A pedestal carries a 100 kg robot arm 610 mm above a concrete floor. This part joins the pedestal's posts to the floor. Positions are from its centre.

- Four upright steel posts, 80 mm square, are welded on top, centred on a 210 mm square.
- Four M16 floor anchors stand on a 530 mm square. Holes drilled in concrete may be 2 to 3 mm out.
- A crash of the arm onto its stop tips the pedestal with 3.3 kN m.
- A socket must fit over each anchor nut beside the posts.
- Dry indoor shop; no sharp corners at foot level.
- 20 a year.

The anchors decide the size. Tipping puts 3.3 / 0.53 = 6.2 kN on one pair of anchors, or 3.3 / 0.75 = 4.4 kN on a single one if it tips cornerwise. A 700 mm square leaves 85 mm from each anchor to the edge.

The plate bends between the anchors and the posts' outer faces, a lever of 265 - 145 = 120 mm. That is 750 N m across a section 700 mm wide. At 20 mm thick the stress is 16 MPa, far below the yield of S235, so the plate stays flat and stiff under the arm. The same 120 mm leaves room for a socket.

S235 welds readily to the posts. Laser cutting makes outline and holes in one step. The holes are 22 mm, so each M16 can be 3 mm off. The usual 30 mm washer would then bear on only 1 mm at one side, so each nut needs a steel washer 45 mm wide and 6 mm thick, with a 17 mm bore. The corners are cut back by 20 mm. The plate is powder coated together with the welded pedestal.

The model, in OpenSCAD:

```openscad
// Floor plate.

$fn = 96;

eps = 0.01;

FLOOR_PLATE = 700;
PLATE_T = 20;
CORNER_CUT = 20;
ANCHORS = corners(530, 530);  // M16 floor anchors
ANCHOR_HOLE = 22;

function corners(dx, dy, x = 0, y = 0) =
    [for (s = [[-1, -1], [1, -1], [1, 1], [-1, 1]]) [x + s[0] * dx / 2, y + s[1] * dy / 2]];

// A square with cut corners.
module panel(size, cut) {
    hull() {
        square([size, size - 2 * cut], center = true);
        square([size - 2 * cut, size], center = true);
    }
}

difference() {
    linear_extrude(PLATE_T)
        panel(FLOOR_PLATE, CORNER_CUT);

    for (p = ANCHORS)
        translate([p[0], p[1], -eps])
            cylinder(d = ANCHOR_HOLE, h = PLATE_T + 2 * eps);
}
```
